A plug-in surge cartridge shows green while it works. When its moving green flag drops away, this fixed part must show red through the window. The datum is the window's centre, on the inside of the cartridge's front wall.

- The window is 8.2 mm wide and 4.8 mm high at the outer face, narrows to about 8.0 by 4.1 mm at the inside, and has no pane.
- The flag sweeps the space from 0.6 to 1.7 mm behind the datum and must never be touched.
- The part mounts on a carrier wall 1.2 mm thick, whose front is 6.6 mm behind the datum. That wall has a notch 1.4 mm high, level with the window's centre. The notch is open at the right, 7.4 mm from the centre, and ends 0.5 mm left of it. Draft brings the notch down to 1.25 mm high at that closed end, and the wall there up to 1.27 mm thick.
- The part goes in from the right before the cartridge's shell closes that side.
- It carries no load, but must be self-extinguishing and stay red without paint.
- 200,000 are needed each year.

Red must fill the window even when seen at a slant, so the field is a plate 5.6 mm high and about 12 mm wide. It is 1.1 mm thick and lies about 2.4 mm behind the front wall, clear of the flag's sweep. At the top, bottom and left it reaches about 0.7 mm past the window's inner edge, so red fills the window up to about 16° off straight. Seen from further above, below or to the right, a strip along one edge is not red.

The carrier's notch stops just left of centre, yet red is needed across the whole window. The plate therefore reaches on to the left past the end of the notch, unsupported, which is fine with no load.

Behind the plate a 1.2 mm web slides into the notch. Two cross bars on it, 3.6 mm high, stand astride the carrier's wall with 1.37 mm between them. They stop the part moving forwards or back without screw or glue, and the shell then closes the way out.

I mould it in nylon coloured right through. Everything draws along the direction in which it slides in, so a plain two-plate mould makes it.

CAD program (build123d, mm):

```python
"""Red field. Stands behind the flag, keyed astride the carrier's front wall

The datum, the window's centre on the inside of the front wall, is at (0, -58.6, 2.2); x runs to the right, y to the rear, z up.
"""

from build123d import *

DRAFT = 0.5
RIB = 1.2
BLADE_T = 1
WINDOW_Z = 2.2
FRONT_Y = -52
CARRIER_X = 7.35
DECK_X = -BLADE_T / 2
PIVOT = (-16, WINDOW_Z)
FLAG_R = 42
FLAG_X = 4.7


def bar(u0, u1, v0, v1, mode=Mode.ADD):
    """A rectangle between its bounds."""
    with Locations(((u0 + u1) / 2, (v0 + v1) / 2)):
        Rectangle(abs(u1 - u0), abs(v1 - v0), mode=mode)


def drafted(sketch, start, *ends, plane=Plane.YZ, mode=Mode.ADD):
    """Extrudes a sketch from start to each end along the plane's normal, narrowing by the draft."""
    root = plane.offset(start)
    for end in ends:
        way = root.z_dir * (end - start)
        prisms = [Solid.extrude(root * face, way) for face in sketch.sketch_local.faces()]
        walls = [[f for f in p.faces() if abs(f.normal_at().dot(root.z_dir)) < 0.01] for p in prisms]
        add([p.draft(w, Plane(root.origin, z_dir=way), DRAFT) for p, w in zip(prisms, walls)], mode=mode)


face = PIVOT[0] - FLAG_R + 1.85
with BuildPart() as field:
    with BuildSketch(mode=Mode.PRIVATE) as plate:
        bar(face, face + 1.1, WINDOW_Z - 2.8, WINDOW_Z + 2.8)
    with BuildSketch(mode=Mode.PRIVATE) as keyed:
        add(plate.sketch)
        bar(face + 0.5, FRONT_Y + 2, WINDOW_Z - 0.6, WINDOW_Z + 0.6)
        for y in (FRONT_Y - 1.05, FRONT_Y + RIB + 0.12):
            bar(y, y + 1, WINDOW_Z - 1.8, WINDOW_Z + 1.8)
    drafted(plate, DECK_X, -FLAG_X)
    drafted(keyed, DECK_X, CARRIER_X)

result = field.part
```
